- Body of a feeder that pushes gouging carbons of 13 or 16 mm. It clamps to a 25 mm rod by a 44 mm wide cap with screws at ±12 x ±23 mm.
- Datum: the rod's axis, with z along the carbon toward the arc.
- The 16 mm carbon runs 62 mm ahead. The 13 mm one must run 1.75 mm further ahead, but settles 1.73 mm closer to the roll.
- Roll, 31.5 mm diameter x 20 mm: 42 mm ahead, z −10. Its reducer has a 30 mm pilot and M5 threads at ±12 x ±20 mm; 5 N m peak.
- Idler lever: 8 mm pin 81 mm ahead, z −40, loaded with 445 N. Its 9.5 mm spring acts at z −80; the release cam's M5 screw is 82.5 mm ahead, z 13.
- Insulating inserts: 22 mm diameter x 10 at the inlet (z −100), 26 mm x 20 at the outlet (z 50).
- Cover: 2 mm sheet on the side away from the reducer, held by three M4 screws: 12 mm ahead at z 42 and z −92, and 90 mm ahead at z 42.
- The carbon is live. Hot, dusty; 100 a year.

Two carbon sizes have to leave on slightly different lines. The smaller one needs the roll 1.73 + 1.75 = 3.5 mm further ahead, so the drive's pilot and four screws sit in slots of that travel. The rear end suits 16 mm carbons, the front end 13 mm.

The shell is milled from a 44 x 97 x 150 mm block of 6061, which keeps roll, pivot and carbon way in one piece. Pockets open to one side and leave an 8 mm floor under the reducer. The lever's recess is shallower, with 29 mm of metal behind it for the pressed pin.

The carbon is live, so its way is 19 mm in diameter: 1.5 mm of air round a 16 mm carbon, and 1.25 mm at the closest side of a 13 mm one. The inserts at both ends keep it off the metal. An M6 cross hole takes a set screw that locks the outlet insert. The surface is anodised, threads masked.

The part in build123d (millimetres):

```python
"""Carbon shell."""

from math import cos, radians, sin
from typing import NamedTuple
from build123d import *

X, Y, Z, CUT = Vector(1, 0, 0), Vector(0, 1, 0), Vector(0, 0, 1), Mode.SUBTRACT
PITCH = {3: 0.5, 4: 0.7, 5: 0.8, 6: 1, 8: 1.25, 10: 1.5, 12: 1.75, 16: 2}
CLEAR = {3: 3.4, 4: 4.5, 5: 5.5, 6: 6.6, 8: 9, 12: 13}
PIN_FIT = 0.03  # by which a pressed dowel's hole is reamed under size


def grid(us, vs):
    return [(u, v) for u in us for v in vs]


def both(size):
    return -size, size


SPACER_L = 4


class Motor(NamedTuple):
    side: float
    length: float
    cap: float
    rear: float
    bolts: float
    screw: int
    pilot: float
    shaft: float
    hub: float


class Shaft(NamedTuple):
    d: float
    shoulder: float
    key: float
    key_l: float
    sunk: float
    keyway_to: float


class Worm(NamedTuple):
    motor: Motor
    width: float
    across: tuple
    along: tuple
    centres: float
    bolts: list
    screw: int
    shaft: Shaft
    reach: float
    seat: float


NEMA17 = Motor(42, 60, 7, 14, 31, 3, 22, 5, 11)
SHAFT = Shaft(12, 15, 4, 12, 2.5, 7.8)
ROLL_W, SHELL_W, FEED_PILOT = 20, 44, 30
HUB_END = 2
HUB_L = ROLL_W + 2 * HUB_END
CARBON_GEAR = Worm(NEMA17, 42, (-41, 28), (-26, 40), -20, grid(both(12), both(20)), 5, SHAFT, (SHELL_W - HUB_L) / 2, HUB_L - 0.5)
ROD_D = 25
CLAMP_GAP = 1
CAP_SCREWS = grid(both(12), both(23))


class Shell(NamedTuple):
    top: float
    bottom: float
    drive: float
    room: float
    electrode: float
    gear: tuple
    bolts: list
    slide: float = 0


ELECTRODE_AHEAD = 62
DRIVE_AHEAD = 42
SHELL_FLOOR = 14
CARBON_D = 16
DRIVE_SLIDE = 3.5  # the carbon's drive sits in slots: at their rear ends for a 16 carbon, at their front ends for a 13
CARBON_SHELL = Shell(50, -100, -10, 27, CARBON_D, CARBON_GEAR, CARBON_GEAR.bolts, DRIVE_SLIDE)
IDLER_D = 22
IDLER_W = 7
PIVOT_D = 8
LEVER_T = 14
LEVER_TAIL = 4
LEVER_ENDS = (-55, 58)
LEVER_IDLER = 30
LEVER_SPRING = -40
LEVER_SWING = 3
LEVER_X = -(IDLER_W + LEVER_T) / 2 - SPACER_L
LEVER_FLOOR = LEVER_X + LEVER_T / 2 + 0.2
LEVER_SPRING_SIZE = (9.5, 1.9, 30)
SPRING_FOOT = -14
CAM_AT = (-1.5, 53)
CAM_D = 17
CAM_THROW = 4.5
CAM_AXLE = (6, 25, 9.5)
CAM_ROOM = 1.5
NECK_TOP = (26, 20)
CARBON_WAY = 19
INLET_BUSH = (22, 10)


def idler_ahead(shell):
    return ELECTRODE_AHEAD + (shell.electrode + IDLER_D) / 2


def shell_front(shell):
    return idler_ahead(shell) + 17


def cam_axis(shell):
    return CAM_AT[0] - idler_ahead(shell), shell.drive - LEVER_IDLER + CAM_AT[1]


def shell_screws(shell):
    return [(-12, shell.top - 8), (-12, shell.bottom + 8), (8 - shell_front(shell), shell.top - 8)]


def on(at, way, x=None):
    return Location(Plane(Vector(at), x_dir=x, z_dir=way))


def rounds(points, way, d, length, mode=Mode.ADD):
    with Locations(*[on(p, way) for p in points]):
        Cylinder(d / 2, length, align=(Align.CENTER, Align.CENTER, Align.MIN), mode=mode)


def holes(points, way, d, depth):
    rounds(points, way, d, depth, CUT)


def tapped(points, way, d, depth, pitch=None):
    """Blind tapped holes, drilled three pitches deeper."""
    pitch = pitch or PITCH[d]
    holes(points, way, d, depth)
    holes(points, way, round(d - pitch, 1), depth + 3 * pitch)


def outline(points, plane=Plane.XY):
    """A face within corners (u, v), or (u, v, radius) where one is round."""
    with BuildSketch(plane) as sketch:
        Polygon(*[p[:2] for p in points], align=None)
        for u, v, radius in (p for p in points if len(p) == 3):
            fillet(sketch.vertices().sort_by_distance((u, v, 0))[0], radius)
    return sketch.sketch


def prism(points, plane, span, mode=Mode.ADD):
    extrude(outline(points, plane.offset(span[0])), span[1] - span[0], dir=plane.z_dir, mode=mode)


def oblong(us, vs, radius):
    return [(us[0], vs[0], radius), (us[1], vs[0], radius), (us[1], vs[1], radius), (us[0], vs[1], radius)]


def drive_bolts(shell):
    return [(u - DRIVE_AHEAD, shell.drive - v) for u, v in shell.bolts]


def drive_seats(points, d, slide):
    """Through a shell's floor: holes, or slots that run ahead from them."""
    with BuildSketch(Plane.YZ.offset(SHELL_FLOOR)) as seats:
        with Locations(*[(y - slide / 2, z) for y, z in points]):
            if slide:
                SlotCenterToCenter(slide, d)
            else:
                Circle(d / 2)
    extrude(seats.sketch, SHELL_W / 2 - SHELL_FLOOR, dir=X, mode=CUT)


def feeder_shell(shell):
    w, idler, front, drive = SHELL_W / 2, -idler_ahead(shell), -shell_front(shell), shell.drive
    pivot, swing = drive - LEVER_IDLER, radians(LEVER_SWING)
    stop = idler - LEVER_TAIL * cos(swing) - LEVER_ENDS[0] * sin(swing)
    prism(oblong((front, -CLAMP_GAP), (shell.bottom, shell.top), 3), Plane.YZ, both(w))
    holes([(-w, 0, 0)], X, ROD_D, SHELL_W)
    tapped([(x, -CLAMP_GAP, z) for x, z in CAP_SCREWS], -Y, 6, 14)
    prism(oblong((idler + 9, -20.5), (drive - shell.room, drive + shell.room), 5.5), Plane.YZ, (-w, SHELL_FLOOR), CUT)
    prism(oblong((idler - 13, -DRIVE_AHEAD), (drive - 14, drive + 14), 5.5), Plane.YZ, (-w, SHELL_FLOOR), CUT)
    head, rear = pivot + CAM_AT[1] + CAM_D / 2 + CAM_ROOM, idler + CAM_AT[0] + CAM_THROW + CAM_D / 2 + 0.5
    prism([(front, head), (rear, head, 5.5), (rear, pivot - 14, 5.5), (stop, pivot - 14), (stop, shell.bottom), (front, shell.bottom)], Plane.YZ, (-w, LEVER_FLOOR), CUT)
    tapped([(LEVER_FLOOR, *cam_axis(shell))], X, 5, CAM_AXLE[2] + 1.5)
    drive_seats([(-DRIVE_AHEAD, drive)], FEED_PILOT, shell.slide)
    drive_seats(drive_bolts(shell), CLEAR[5], shell.slide)
    holes([(w, idler, pivot)], -X, PIVOT_D - PIN_FIT, SHELL_W)
    holes([(LEVER_X, idler - SPRING_FOOT, pivot + LEVER_SPRING)], -Y, LEVER_SPRING_SIZE[0] + 0.5, 20)
    tapped([(-w, y, z) for y, z in shell_screws(shell)], X, 4, 8)


NECK_SCREW_Z = CARBON_SHELL.top - NECK_TOP[1] / 2

with BuildPart() as shell:
    feeder_shell(CARBON_SHELL)
    holes([(0, -ELECTRODE_AHEAD, CARBON_SHELL.top)], -Z, CARBON_WAY, CARBON_SHELL.top - CARBON_SHELL.bottom)
    holes([(0, -ELECTRODE_AHEAD, CARBON_SHELL.bottom)], Z, *INLET_BUSH)
    holes([(0, -ELECTRODE_AHEAD, CARBON_SHELL.top)], -Z, *NECK_TOP)
    holes([(SHELL_W / 2, -ELECTRODE_AHEAD, NECK_SCREW_Z)], -X, 6, SHELL_W / 2)

result = shell.part
```
